Fibre-optic attenuators of several loss values share one blue body, and installers must be able to tell them apart after the parts leave the bag. Each body therefore needs a marking that can be applied last, once its loss has been measured.

- Surface: one flat, smooth resin side wall. The free area is at least 11.9 mm along the body and 6.5 mm across it.
- Content: type, loss value and a lot code.
- Neighbouring connectors sit close by, so the marking may add no more than 0.15 mm to the body's width.
- It must survive handling, alcohol wipes and −40 to +75 °C.
- 300,000 a year, in mixed loss values.

Because the loss value is confirmed only by measurement, the marking is a printed self-adhesive label and not text in a mould. Polyester film stands up to alcohol and the temperature range, and at 0.1 mm it stays inside the width allowance.

The label is 7.6 × 4.8 mm. On the 11.9 × 6.5 mm flat that leaves 4.3 mm to spare in length and 1.7 mm in width, so a slightly crooked label can still lie wholly on the flat, with no edge over a corner to lift.

The outline is a plain rectangle with 0.1 mm corner radii, die-cut from a printed roll. One die serves every loss value, and only the print changes.

CAD program (FreeCAD, mm):

```python
"""Label."""

import FreeCAD as App
import Part
from FreeCAD import Vector

LABEL_L = 7.6
LABEL_W = 4.8
LABEL_R = 0.1
LABEL_T = 0.1

label = Part.makeBox(
    LABEL_L, LABEL_W, LABEL_T, Vector(-LABEL_L / 2, -LABEL_W / 2, 0)
)
upright = [
    e for e in label.Edges
    if abs(e.Vertexes[0].Z - e.Vertexes[1].Z) > LABEL_T / 2
]
result = label.makeFillet(LABEL_R, upright)
Part.show(result)
```
